- Bearing between a torsion bar's head and the hollow pivot round it, on a bottle capping head. It also keeps a lever on the pivot and water out.
- Datum: the pivot's top face, depths downward.
- Pivot bore: 9 H7, 17 mm deep, steel.
- Bar head: 6.96 mm across, from depth 5 to 15, hardened.
- A 3.89 mm finger leaves the bar on one side at depth 11. A 3.8 mm dog comes in at depth 6, 107° counter-clockwise from it as seen from above, to radius 3.9 mm. Both move with the bar, once a setting screw has wound the finger 8.5° toward the dog, to that angle.
- The lever turns round the pivot. Its hub is 18 mm across and its top bush ends 0.2 mm below the datum.
- The bar pushes sideways with up to 420 N, 90° on from the finger and so nearly toward the dog, and twists up to 12° in the pivot on each cap.
- 900 a year; greased, hosed down.

Two steel parts rock against each other under 420 N with only 1 mm of radius between them. That is a job for a thin bronze sleeve, and since the top must be closed anyway, sleeve and lid are one turned piece.

The sleeve is 8.96 mm outside and bored 7 mm, which leaves a wall of about 1 mm. It reaches 16 mm into the pivot, past the bar's full head. The bar pushes nearly toward the dog's hole, which takes about 17 mm² out of those 10 mm, so the pressure is 420 / (7 × 10 − 17) = 8 MPa, still light for greased bronze. The bore is blind and 13 mm deep, so the bar's end has 2 mm of room.

A head 18 mm across and 2 mm thick covers the lever's hub and limits its lift to 0.5 mm: 0.2 mm up to the head, and 0.3 mm that the cap can rise on the finger. Two holes pierce one wall each: 4.5 mm for the finger and 5.5 mm for the dog. The finger, once through, also stops the cap from coming out, so it needs no screw.

The part in CadQuery (millimetres):

```python
"""Pivot cap. The bronze bearing of the bar's top in the hollow pivot. The finger holds it, and its head keeps the lever on and the grease in.

The part's z runs up from the sleeve's open end, 16 mm below the pivot's top face. Constants such as CAP_Z are heights in the whole capping head, where that face is at 111.
"""

import cadquery as cq

FINE_EDGE = 0.3
RUNNING = 0.04
DRILL_POINT = 0.3  # length of a 118 degree point per mm of diameter
HEAD_D, HEAD_H, HEAD_GAP = 18, 2, 0.5
CAP_D = 9
CAP_Z = 95
BAR_D = 7
BAR_Z = 18.5
BAR_L = 87.5
LEVER_Z = 92.5
LEVER_H = 18
FOLLOWER_AT = -149
FOLLOWER_Z = 105
STOP_CLEAR = 5.5
TUBE_TOP = LEVER_Z + LEVER_H + HEAD_GAP
SET_Z = 100
FINGER_AT = 104
FINGER_CLEAR = 4.5

CAP_HOLES = [(FINGER_CLEAR, FINGER_AT, SET_Z), (STOP_CLEAR, FOLLOWER_AT, FOLLOWER_Z)]
CAP_BORE_L = BAR_Z + BAR_L + 2 - CAP_Z

d, head = CAP_D - RUNNING, TUBE_TOP - CAP_Z
cap = (
    cq.Workplane("XZ")
    .polyline([
        (BAR_D / 2, 0), (d / 2, 0), (d / 2, head), (HEAD_D / 2, head), (HEAD_D / 2, head + HEAD_H), (0, head + HEAD_H),
        (0, CAP_BORE_L + DRILL_POINT * BAR_D), (BAR_D / 2, CAP_BORE_L),
    ])
    .close()
    .revolve(360, (0, 0, 0), (0, 1, 0))
    .faces("<Z").edges(cq.selectors.RadiusNthSelector(-1)).chamfer(FINE_EDGE)
    .faces(">Z").edges().chamfer(FINE_EDGE)
)
for hole, angle, z in CAP_HOLES:
    cap = cap.cut(
        cq.Workplane("YZ", origin=(0, 0, z - CAP_Z))
        .circle(hole / 2)
        .extrude(CAP_D)
        .rotate((0, 0, 0), (0, 0, 1), angle)
    )

result = cap
```
